- Closes the rear of a servo motor over its encoder and carries the encoder's socket.
- Datum: the rear bracket's flat end face, z rearward on the shaft axis, y up, angles from +x.
- Bracket: round pilot 60.92 across, 3 high; four M3 threads at radius 38.5, at 60°, 120°, 240° and 300°; an O-ring of 1.5 mm cord lies round the pilot.
- Three screw heads, 7 across and 4 high, stand on the same face at radius 38.5, at 30°, 150° and 270°.
- Inside: a steel disc 58.4 across from z 10 to 12.3, a board 56.6 across to z 28.4, its plug to z 36.4, and a loop of thin wires to about z 41.
- Socket: on top at z 33.8, flange 20.5 square, four M3 in a 14.3 square, body 11 across reaching 6 below the flange.
- Length limit: z 65. Water jets and immersion; about 100 °C.
- Yearly need: 10,000.

This is a thin cup that must be watertight, so I die-cast it in A380 and machine only the mouth, the socket's seat and the holes. The outside tapers 3.5° and the inside 2.5°, so the cup leaves the die; the socket's tower and its bore stand across that draw, and need a slide that draws upward. The side wall runs from about 2.4 mm near the mouth to 1.8 mm at the end, and the end wall is 2.5 mm. At the board's depth about 0.6 mm of air is left round its edge, and round the steel disc about 0.4 mm, which is the tightest place. The total length of 45 mm holds the plug and the wire loop.

The mouth is bored to 61 mm for the pilot. A recess 2 mm wide and 1.2 mm deep squeezes the 1.5 mm cord by 0.3 mm, or 20%. The rim is 69 mm across, which misses the three screw heads by 0.5 mm, and four ears reach out between them to the M3 threads.

A square tower lifts the socket's seat to 46 mm above the axis. Its corners take M3 threads 6.5 mm deep, blind, so they cannot leak.

The part in CadQuery (millimetres):

```python
"""Encoder cover."""

import math
import cadquery as cq

PITCH = {3: 0.5, 4: 0.7, 8: 1.25}
CLEAR = {3: 3.4, 4: 4.5}
STOCK = 0.5
FRAME = 100
GLAND_W = 2
GLAND_DEPTH = 1.2
COVER_PILOT_D = 61
COVER_L = 45
COVER_D = 65.5
COVER_DRAFT = 3.5
COVER_WALL = 2.5
COVER_EDGE = 2
RIM_D = 69
RIM_T = 5
EAR_R = 38.5
EAR_D = 8
EAR_ANGLES = (60, 120, 240, 300)
TOWER_W, TOWER_Z, TOWER_H, TOWER_R, TOWER_BORE, TOWER_TAP = 21, 33.8, 46, 2, 12.5, 6.5
SIGNAL_SCREWS = 14.3


def tan(angle):
    return math.tan(math.radians(angle))


def polar(r, angle):
    return r * math.cos(math.radians(angle)), r * math.sin(math.radians(angle))


def round_about(r, angles):
    return [polar(r, a) for a in angles]


def turned(points):
    """A turned solid from its (radius, z) corners."""
    return cq.Workplane("XZ").polyline(points).close().revolve(360, (0, 0, 0), (0, 1, 0))


def drill_depth(d, depth):
    return depth + 2 * PITCH[d]


def tapped_hole(places, d, depth):
    """Blind tapped holes at the given places."""
    thread = places.circle(d / 2).extrude(depth, combine=False)
    drill = places.circle((d - PITCH[d]) / 2).extrude(drill_depth(d, depth), combine=False)
    return thread.union(drill)


COVER_BORE = [(COVER_PILOT_D / 2 + GLAND_W, 0), (COVER_PILOT_D / 2 + GLAND_W, GLAND_DEPTH), (COVER_PILOT_D / 2, GLAND_DEPTH), (COVER_PILOT_D / 2, RIM_T)]


def cover_room():
    """What the die's core forms"""
    mouth, floor = COVER_PILOT_D / 2 - 0.3, COVER_L - COVER_WALL
    inner = mouth - floor * tan(COVER_DRAFT - 1)
    return turned([(0, -STOCK), (mouth, -STOCK), (inner, floor - 1), (inner - 1, floor), (0, floor)])


def ear_point(x, y, angle):
    """A point given along and across the ear at an angle."""
    return polar(math.hypot(x, y), angle + math.degrees(math.atan2(y, x)))


def rim_outline(plane):
    """The round rim with its ears, their roots rounded."""
    root, half = 2, EAR_D / 2
    # centre of the root's arc, which touches the ear's side and the rim
    root_y = half + root
    root_x = math.sqrt((RIM_D / 2 + root) ** 2 - root_y**2)
    share = (RIM_D / 2) / (RIM_D / 2 + root)
    foot_x, foot_y = root_x * share, root_y * share

    outline = plane.moveTo(*ear_point(EAR_R, -half, EAR_ANGLES[0]))
    for a, following in zip(EAR_ANGLES, EAR_ANGLES[1:] + EAR_ANGLES[:1]):
        outline = (
            outline.threePointArc(ear_point(EAR_R + half, 0, a), ear_point(EAR_R, half, a))
            .lineTo(*ear_point(root_x, half, a))
            .tangentArcPoint(ear_point(foot_x, foot_y, a), relative=False)
            .tangentArcPoint(ear_point(foot_x, -foot_y, following), relative=False)
            .tangentArcPoint(ear_point(root_x, -half, following), relative=False)
            .lineTo(*ear_point(EAR_R, -half, following))
        )
    return outline.close()


def cover_casting():
    rear = cq.Workplane("XY", origin=(0, 0, -STOCK))
    shell = (
        rear.circle(COVER_D / 2)
        .extrude(COVER_L + STOCK, taper=COVER_DRAFT)
        .faces(">Z")
        .edges()
        .fillet(COVER_EDGE)
    )
    rim = rim_outline(cq.Workplane("XY", origin=(0, 0, -STOCK))).extrude(RIM_T + STOCK, taper=3)
    casting = shell.union(rim)
    casting = casting.edges(cq.selectors.NearestToPointSelector((0, 0, RIM_T))).fillet(1)

    tower_outline = cq.Sketch().rect(TOWER_W + 0.7, TOWER_W + 0.7).vertices().fillet(TOWER_R).reset()
    tower = (
        cq.Workplane("ZX", origin=(0, TOWER_H - 20, TOWER_Z))
        .placeSketch(tower_outline)
        .extrude(20 + STOCK, taper=1)
    )
    bore = (
        cq.Workplane("XZ", origin=(0, TOWER_H + STOCK, TOWER_Z))
        .circle((TOWER_BORE + 0.8) / 2)
        .extrude(20, taper=2)
    )
    return casting.union(tower).cut(cover_room()).cut(bore)


cover = cover_casting()
cover = cover.cut(turned([(0, -1), (FRAME, -1), (FRAME, 0), *COVER_BORE, (0, RIM_T)]))
cover = cover.cut(
    cq.Workplane("ZX", origin=(0, TOWER_H, TOWER_Z)).rect(TOWER_W + 2, TOWER_W + 2).extrude(1)
)
cover = cover.cut(
    cq.Workplane("XY").pushPoints(round_about(EAR_R, EAR_ANGLES)).circle(CLEAR[3] / 2).extrude(RIM_T)
)
signal_screws = cq.Workplane("XZ", origin=(0, TOWER_H, TOWER_Z)).rarray(SIGNAL_SCREWS, SIGNAL_SCREWS, 2, 2)
cover = cover.cut(tapped_hole(signal_screws, 3, TOWER_TAP))

result = cover
```
